In a pneumatic gripper, a sliding yoke with slanted slots swings the jaws. A roller on each jaw's tail follows its slot, two per unit, so 600 a year are needed.

- Pin: hardened, 4 mm m6, fixed at both ends in a fork. The clear width between the fork's cheeks is 12.4 mm, centred on the yoke.
- Slot: 9.15 mm wide with flat, hardened steel flanks, 12 mm thick. The roller must roll on one flank without rubbing on the other.
- Load: 706 N across the pin at every grip, reversed and lower at opening.
- Motion: about 16 mm along the slot and back in each moulding cycle.
- Surroundings: 45 °C, grease in the slot for life. Nobody will oil the pin.

With 706 N on a line contact, the surface decides. The roller is 9 mm in diameter and 12 mm long, the yoke's full thickness; 0.3 mm chamfers leave 11.4 mm of contact. On a flat steel flank that makes about 710 MPa of contact pressure, so it is 100Cr6, turned soft with grinding stock, hardened, then ground inside and out.

The diameter leaves 0.15 mm in the slot, so only one flank touches. The length leaves 0.2 mm to each side of the fork.

Nobody oils the pin, so the roller does not run on it directly. Its 5.5 mm bore takes two dry composite bushes, each 4 mm long. They see 706/(2 × 4 × 4) = 22 MPa, and the roller keeps a 1.75 mm wall around them. The bore is plain from end to end, with a small lead at each mouth, so both bushes press in from outside and the grinding wheel passes straight through.

CAD program (FreeCAD, mm):

```python
"""Roller."""

import FreeCAD as App
import Part
from FreeCAD import Vector

BREAK = 0.3  # broken edges and small lead-ins
ROLLER_D = 9
ROLLER_BUSH_D = 5.5
YOKE_T = 12

roller = Part.makeCylinder(ROLLER_D / 2, YOKE_T)
roller = roller.cut(Part.makeCylinder(ROLLER_BUSH_D / 2, YOKE_T + 2, Vector(0, 0, -1)))
rims = [e for e in roller.Edges if isinstance(e.Curve, Part.Circle)]
roller = roller.makeChamfer(BREAK, rims)

result = roller
Part.show(result)
```
